On each flank of a tracked pool cleaner, a cover closes the gap between two wheels inside the track loop. Owners pull it off by hand, without tools, to reach the track.

Datum: midway between the axles (200 mm apart), on the chassis wall. "Out" is away from the wall.
- Wheel caps: 151 mm across, faces 57.5 mm out.
- Track: its inner teeth end 46.5 mm out. Its band runs 75.9 mm above and below the datum. In turns it is pushed outward, and its teeth must not catch.
- Chassis wall, about 3 mm thick: two slots, 10.8 × 2.65 mm, with their far edges 10.05 mm above and below.
- Two spigots, 7.9 mm across and 5 mm long, 24 mm above and below, on shoulders 31 mm out.
- The casing above lies about 9.4 mm out.
- It must not rock when pressed near a corner.
- Sun, chlorine; 80,000 a year.

The track leaves a narrow place for the plate. Its back lies 47.5 mm out, 1 mm clear of the passing teeth, and its edges stop at 75 mm, 0.9 mm short of the band. Its sides are cut to a radius of 78 mm about each axle, which clears the caps by 2.5 mm and gives the waist.

ASA, moulded with a 2 mm wall, suits the sun and lets the hooks be part of the plate. Two hooks, 10 mm wide and 2.2 mm thick, catch behind the chassis wall. A web ties them together and leaves 16 mm free to bend before the barbs. Their barbs are ramped, so that a pull of about 60 N, still to be tested, frees the plate. The gaps round it are too narrow for fingers: the owner first lifts the track's upper run, which is flexible, and pulls at the plate's edge from behind.

Two hollow posts sit on the spigots and locate it. Four more, 36 mm to the side and 57 mm up or down, end just short of chassis and casing and stop it rocking. Behind each tip a lead-in, 20 mm long and 4 mm deep, guides a displaced track's teeth past the edge.

The part in build123d (millimetres):

```python
"""Side plate. Its origin lies midway between the axles, 47.5 mm out from the chassis wall; y points up and z out.
Sizes named _Y, SIDE_IN and PLATE_SEAT are distances from the cleaner's centre plane: the chassis wall's face lies at SIDE_Y, the casing above it at FRAME_SCREW_Y.
It is pulled off over the ramps of its barbs with about 60 N."""

import math
from build123d import *

FINE_DRAFT = 0.6  # on deep walls, ribs and seats
WALL = 2.4  # chassis and frame
PLAY = 0.3
AXLE_X, AXLE_Z = 100, 85
CAP_WALL = 2
HOOK_T = 2.2
BARB = 0.6
CAP_RAMP = 0.4
PLATE_Y, PLATE_H, PLATE_HALF, PLATE_TIP, PLATE_ARC = 192.5, 10.5, 75, 71, 78
PLATE_CREASE = (125, 109)  # centre and radius of the crease beside each wheel
PLATE_HOOK, PLATE_POST, PLATE_SEAT = 10, 24, 176  # hooks and posts above and below the axles; where the posts meet the chassis
PLATE_ARM, PLATE_STAYS = 16, (36, 57)  # free length of a hook; four posts near the tips keep the plate from rocking
PLATE_RAMP = (20, 4)  # length and depth of the lead-in behind each tip, which guides the track's teeth past the plate
FRAME_SCREW_Y = 154.4
FLOOR_Z = 17
SIDE_Y = 145
SIDE_IN = 141.3


def slope(degrees):
    return math.tan(math.radians(degrees))


def post(d, foot, tip, at=(0, 0), draft=FINE_DRAFT):
    """A round boss or core pin along z, d across at its foot and narrowing to its tip."""
    plane = Plane((*at, foot), z_dir=(0, 0, tip - foot), x_dir=(1, 0, 0))
    h = abs(tip - foot)
    return Solid.make_cone(d / 2, d / 2 - h * slope(draft), h, plane) if draft else Solid.make_cylinder(d / 2, h, plane)


def outline(points, plane=Plane.XY):
    """A face through corners (u, v) or (u, v, radius)."""
    face = Face(Wire.make_polygon([p[:2] for p in points]))
    for u, v, r in (p for p in points if len(p) > 2 and p[2]):
        face = face.fillet_2d(r, [face.vertices().sort_by_distance((u, v, 0))[0]])
    return plane * face


def level(z):
    return Plane.XY.offset(z)


def upright(y):
    return Plane.XZ.offset(-y)


def across(points, y0, y1):
    """A side view (x, z), drawn out from y0 to y1."""
    return Solid.extrude(outline(points, upright(y0)), (0, y1 - y0, 0))


def skin(*faces, ruled=True):
    return Solid.make_loft([f.outer_wire() for f in faces], ruled)


def block(x0, x1, y0, y1, foot, tip, r=0, draft=FINE_DRAFT):
    """A rib, pad or pocket along z, with these sizes at its foot and narrowing to its tip."""
    return skin(*(outline([(x0 + e, y0 + e, q), (x1 - e, y0 + e, q), (x1 - e, y1 - e, q), (x0 + e, y1 - e, q)], level(z))
                  for z, e in ((foot, 0), (tip, abs(tip - foot) * slope(draft))) for q in [max(r - e, 0.3) if r else 0]))


def box(x0, x1, y0, y1, z0, z1):
    return Solid.make_box(abs(x1 - x0), abs(y1 - y0), abs(z1 - z0), Plane((min(x0, x1), min(y0, y1), min(z0, z1))))


def around(shape, count, start=0):
    return [shape.rotate(Axis.Z, start + k * 360 / count) for k in range(count)]


def snap_hook(root, catch, grip, width, ramp=0):
    """An arm down from z = root; its face at x = 0 has a notch that takes a wall from z = catch up over grip. The barb falls by ramp."""
    tip = catch - 4
    with BuildPart() as hook:
        add(block(-HOOK_T, 0, -width / 2, width / 2, tip, root, 0, -FINE_DRAFT))
        add(across([(-BARB, catch), (BARB, catch - 2 * ramp), (BARB, catch + grip), (-BARB, catch + grip)], -width, width), mode=Mode.SUBTRACT)
        add(across([(-BARB - 0.5, tip), (0.4, tip + 3.6), (2, tip)], -width, width), mode=Mode.SUBTRACT)
    return hook.part.solid()


def plate_form(depth):
    """The waisted side plate, with a bevel along each wheel, or what lies that deep inside it."""
    (x, r), h, half, foot = PLATE_CREASE, PLATE_H - depth, PLATE_HALF - depth, -bool(depth)
    ring = lambda x, r, z: Face(Wire.make_circle(r, Plane((x, 0, z), x_dir=(1, 0, 0))))
    wheel = skin(ring(AXLE_X, PLATE_ARC + depth, -2), ring(AXLE_X, PLATE_ARC + depth + 0.2, h - 3.6), ring(x + 1, r + 1.2 + 0.4 * depth, h + 0.2))
    section = outline([(-half, foot), (half, foot), (half - 0.2, h, 3.5 - depth), (0.2 - half, h, 3.5 - depth)], Plane.YZ.offset(-PLATE_TIP))
    return Solid.extrude(section, (2 * PLATE_TIP, 0, 0)) - [wheel, wheel.rotate(Axis.Z, 180)]


def plate_ramps(beyond=0):
    """The wedges that the lead-ins take from the back of the side plate, drawn on that far past its tips."""
    length, deep = PLATE_RAMP
    start, end = PLATE_TIP - length, PLATE_TIP + beyond
    wedge = across([(start, -1), (start, 0), (end, deep * (end - start) / length), (end, -1)], -2 * PLATE_HALF, 2 * PLATE_HALF)
    return around(wedge, 2)


def plate_catch(s):
    """Where the inside of the chassis's wall lies, for the side plate's upper (1) or lower (-1) hook."""
    return SIDE_Y - PLATE_Y - side_wall(AXLE_Z + s * PLATE_HOOK) - 0.05


def side_wall(z):
    """Thickness of the chassis's side wall at that height."""
    return SIDE_Y - SIDE_IN - (z - FLOOR_Z - WALL) * slope(FINE_DRAFT)


u, v = PLATE_STAYS
with BuildPart() as plate:
    add(plate_form(0))
    add([plate_form(CAP_WALL), *plate_ramps()], mode=Mode.SUBTRACT)
    # two hooks through the chassis wall with a web between them, two posts on its spigots, and stays against frame and chassis
    add(block(-0.6, 0.6, -PLATE_HOOK, PLATE_HOOK, plate_catch(1) + PLATE_ARM, PLATE_H - 1, 0, -FINE_DRAFT))
    for s, stay in ((-1, SIDE_Y), (1, FRAME_SCREW_Y + 0.2)):
        hook = snap_hook(PLATE_H - 1, plate_catch(s), SIDE_Y - PLATE_Y - plate_catch(s) + PLAY, 10, CAP_RAMP)
        add(Pos(0, s * (PLATE_HOOK + BARB)) * hook.rotate(Axis.Z, s * 90))
        for at, end in (((0, s * PLATE_POST), PLATE_SEAT), ((-u, s * v), stay + 0.2), ((u, s * v), stay + 0.2)):
            add(post(12, PLATE_H - 1, end - PLATE_Y, at) - (box(-80, 80, -80, 80, 0, 20) - plate_form(CAP_WALL / 2)))
            add(post(8.2, end - PLATE_Y, PLATE_H, at) - (box(-80, 80, -80, 80, 0, 20) - plate_form(CAP_WALL)), mode=Mode.SUBTRACT)

result = plate.part
```
